Two platens of a mould clamp move in opposite directions and must stay centred. Each drives a common pinion through one of these parts.

Datum: the pinion's axis with the clamp at rest, x along the travel, heights from the underside of the platen's sole.
- Pinion: module 6, 26 teeth, 20°, its face from 3 to 48 mm below the sole.
- The sole ends at x = −520 mm. It has clearance holes for M12 at x = −650, −600 and −550 mm, 110 mm beside the pinion's axis.
- The pinion's axis travels along the part from x = −290 to +610 mm.
- A roller bears on the part's back, 132 mm from the pinion's axis.
- Another sole, at the same height, passes over the free end.
- Tooth force up to 5 kN; greased weekly.
- 80 a year.

The mesh has to cover 900 mm of travel, while the sole offers a seat only at one end. So the part is a cantilever: a C45 bar 1360 mm long, 60 mm wide and 50 mm high, held by three M12 threads, 30 mm deep, in its first 160 mm.

The tooth gaps run from x = −358 to +660 mm, at least 49 mm beyond both ends of travel. They are cut 0.4 mm wide of nominal for running clearance. The back is straight and parallel to the pitch line, because the roller there keeps the free length in mesh.

Beyond the seat the top is milled 4 mm lower. Without that step the free end would rub on the other sole. The bar sags about 0.6 mm under its own weight, which the wide teeth accept.

Sawn bar and milling suit a straight part with one toothed side.

The part in FreeCAD (millimetres):

```python
"""Rack. As it lies on the pinion's -y side; the origin is on the pinion's axis."""

import FreeCAD as App
import Part
from FreeCAD import Vector
from math import pi, radians, tan

MODULE = 6
PINION_TEETH = 26
BACKLASH = 0.4
PITCH_R = MODULE * PINION_TEETH / 2
RACK_HALF, RACK_W, RACK_H, RACK_GAPS = 680, 60, 50, (-19, 36)
RACK_SCREWS = (-650, -600, -550)
RACK_SEAT, RACK_RELIEF = 160, 4  # beyond its seat a rack lies lower, to pass under the other sole
RACK_Y = PITCH_R - MODULE + RACK_W - 22

tip, root = MODULE - PITCH_R, -1.25 * MODULE - PITCH_R
wide, narrow = (pi * MODULE / 4 + BACKLASH / 2 + rise * tan(radians(20)) for rise in (MODULE, -1.25 * MODULE))

outline = [(RACK_HALF, tip), (RACK_HALF, tip - RACK_W), (-RACK_HALF, tip - RACK_W), (-RACK_HALF, tip)]
for k in range(*RACK_GAPS):
    x = k * pi * MODULE
    outline += [(x - wide, tip), (x - narrow, root), (x + narrow, root), (x + wide, tip)]
outline.append(outline[0])
profile = Part.Face(Part.makePolygon([Vector(x, y, -RACK_H) for x, y in outline]))
rack = profile.extrude(Vector(0, 0, RACK_H))

relief = Part.makeBox(2 * RACK_HALF - RACK_SEAT, RACK_W, RACK_RELIEF,
                      Vector(RACK_SEAT - RACK_HALF, tip - RACK_W, -RACK_RELIEF))
rack = rack.cut(relief)
for x in RACK_SCREWS:
    rack = rack.cut(Part.makeCylinder(12 / 2, 30, Vector(x, -RACK_Y, -30)))

result = rack
Part.show(result)
```
